On a pool cleaner that shuffles along by vibration, this ring holds the soft tufts that steer it. The tufts are bought, 4 mm thick at the root, and should reach past the rim's 127 mm radius. The ring lies under that rim, between radii 107 and 124.3, below a ceiling 33.5 mm above the floor. Three 6 mm posts with 2.9 mm screws carry it at radius 111.5, at 112.5, 171 and 247.5° from the rear, with their faces 25.1, 25.9 and 25.1 mm above the floor. At the rear a slider's groove, 6.1 mm high and between radii 111.8 and 114.4, must move the ring's rear from 1.2 mm above its rest to 3.6 mm below, for a few newtons. The groove's middle is about 27 mm above the floor at rest. The ring works in chlorinated water, and 20,000 are needed a year.

The rear has to move while the front stays put, so the ring itself is the spring. All three ears sit in the front half, which leaves a long free arc behind them; I estimate 0.4 N/mm at the rear, or 1.4 N for 3.6 mm. A 5 mm pin on a pad runs in the slider's groove.

It is moulded in ASA, 8 mm wide, with pockets between the tufts to keep the walls even. The 80 tuft holes splay 18° outward, to carry the tips past the rim, and lean 12° round the circle, so that vibration makes them push sideways. A mould can't draw 80 directions in one pull, so it leaves upright pilots and the holes are drilled 5 mm deep. Each ear has a 6.2 mm cup that centres it on its post.

The part in build123d (millimetres):

```python
"""Outer ring. Carrier of the turning tufts. Its front is screwed to the body; its rear lies free in the rim and bends with the follower in the slider's groove.

Drawn level, with the rear at -y. On the cleaner it slopes 0.67° down to the rear, about the front tufts' roots (y = 120.5, z = 25.2), so only there is z the height above the floor: the follower, drawn at 29.8, rests at 27.1, and the ears' seats, drawn at 26, meet their posts at 25.1 and 25.9.
"""

from math import cos, radians, sin, tan
from build123d import *

DRAFT = 1.0
PLAY = 0.2  # running clearance between mouldings
SLOT_R = 109.5
GAP_W = 5  # width of the slot in the rim's top, from SLOT_R outward, where the slider runs
SCREW_D = 2.9
POST_D = 6
TUFT_D = 4
TUFT_DEPTH = 5
OUTER_N, OUTER_R, OUTER_Z = 80, 120.5, 25.2
OUTER_SPLAY, OUTER_LEAN = 18, 12
OUTER_IN, OUTER_OUT, OUTER_TOP = 115.9, 123.9, 32.8
CORE_AT = (-0.7, 0.5 - OUTER_R)  # core pocket between two tufts
PILOT = [((-0.2, 0.3, -1), 1.6), ((-0.7, 1.1, 5.1), 0.6)]  # centre and radius at each end of a tuft's cored pilot hole
EAR_R, EAR_ANGLES, EAR_D = 111.5, (112.5, 171, 247.5), 9  # three ears hold the outer ring's front
EAR_LOW, EAR_SEAT, EAR_TOP = 23.6, 26, 27.2
SLIDER_PLAY = 0.1  # on each face
RAIL_OUT = SLOT_R + GAP_W - SLIDER_PLAY
FOLLOWER_D = 5
FOLLOWER_R = 112.4
FOLLOWER_Z = 29.8
OUTER_EDGE = OUTER_Z + (OUTER_OUT - OUTER_R) * tan(radians(OUTER_SPLAY))
OUTER_WAY = Vector(tan(radians(OUTER_LEAN)), -tan(radians(OUTER_SPLAY)), -1).normalized()


def rear(r, angle):
    """The point at that radius and angle from the rear."""
    return r * sin(radians(angle)), -r * cos(radians(angle))


def radial(angle):
    """The upright plane through the centre at that angle from the rear: x is the radius, y the height."""
    return Plane((0, 0, 0), x_dir=(*rear(1, angle), 0), z_dir=(*rear(1, angle - 90), 0))


def slope(run, angle=DRAFT):
    return run * tan(radians(angle))


def outline(*points):
    """A closed outline; a third number rounds that corner."""
    with BuildSketch() as sketch:
        with BuildLine():
            Polyline([p[:2] for p in points], close=True)
        make_face()
        for p in points:
            if len(p) > 2:
                fillet(sketch.vertices().sort_by_distance((*p[:2], 0))[0], p[2])
    return sketch.sketch


def outer_tufts():
    return [Rot(0, 0, 360 * (k + 0.5) / OUTER_N) * Pos(0, -OUTER_R, OUTER_Z) for k in range(OUTER_N)]


def tuft_hole():
    """A blind drilled hole, from an outer tuft's root inward."""
    with BuildPart() as hole:
        r = TUFT_D / 2
        revolve(Plane.XZ * outline((0, 2), (r, 2), (r, -TUFT_DEPTH), (0, -TUFT_DEPTH - slope(r, 31))), Axis.Z)
    return Plane((0, 0, 0), z_dir=OUTER_WAY) * hole.part


drilled = True

low = OUTER_Z + slope(OUTER_IN - OUTER_R, OUTER_SPLAY)
with BuildPart() as ring:
    revolve(Plane.XZ * outline((OUTER_IN + 0.1, low), (OUTER_OUT, OUTER_EDGE), (OUTER_OUT - 0.1, OUTER_TOP - 0.6), (OUTER_OUT - 0.5, OUTER_TOP), (OUTER_IN + 0.1, OUTER_TOP), (OUTER_IN, EAR_TOP)), Axis.Z)
    # The follower stands on a pad
    face, back = RAIL_OUT + 0.6, OUTER_IN + 0.5
    extrude(radial(0) * outline((back, EAR_LOW + 1), (face + 0.2, EAR_LOW + 1), (face, FOLLOWER_Z), (face + 0.1, OUTER_TOP), (back, OUTER_TOP)), amount=FOLLOWER_D, both=True)
    with BuildSketch(Plane.XZ.offset(FOLLOWER_R)):
        with Locations((0, FOLLOWER_Z)):
            Circle(FOLLOWER_D / 2)
    extrude(amount=OUTER_IN - FOLLOWER_R)
    chamfer(ring.edges().filter_by(GeomType.CIRCLE).sort_by_distance((0, -FOLLOWER_R, FOLLOWER_Z))[0], 0.3)
    # Each ear has a cup that centres it on its post
    with BuildPart(mode=Mode.PRIVATE) as ear:
        with BuildSketch(Plane.XY.offset(EAR_TOP)):
            Circle(EAR_D / 2)
            Rectangle(EAR_D, back - EAR_R, align=(Align.CENTER, Align.MAX))
        extrude(amount=EAR_LOW - EAR_TOP, taper=DRAFT)
        hole, cup = SCREW_D / 2 + PLAY, POST_D / 2 + PLAY / 2
        revolve(Plane.XZ * outline((0, EAR_LOW), (hole, EAR_LOW), (hole, EAR_SEAT), (cup, EAR_SEAT), (cup + 0.4, EAR_TOP), (0, EAR_TOP)), Axis.Z, mode=Mode.SUBTRACT)
    add([Rot(0, 0, angle) * Pos(0, -EAR_R) * ear.part for angle in EAR_ANGLES])
    # Cored from above between the tufts
    with BuildPart(mode=Mode.PRIVATE) as pocket:
        with BuildSketch(Plane.XY.offset(OUTER_TOP)):
            with Locations(CORE_AT):
                RectangleRounded(2.6, 4.8, 0.8)
        extrude(amount=OUTER_Z + 2.4 - OUTER_TOP, taper=3)
    add([Rot(0, 0, 360 * k / OUTER_N) * pocket.part for k in range(OUTER_N)], mode=Mode.SUBTRACT)
    # The mould leaves an upright pilot, which the slanted drill takes away
    hole = tuft_hole() if drilled else Solid.make_loft([Wire.make_circle(r, Plane(at)) for at, r in PILOT])
    add([place * hole for place in outer_tufts()], mode=Mode.SUBTRACT)

result = ring.part
```
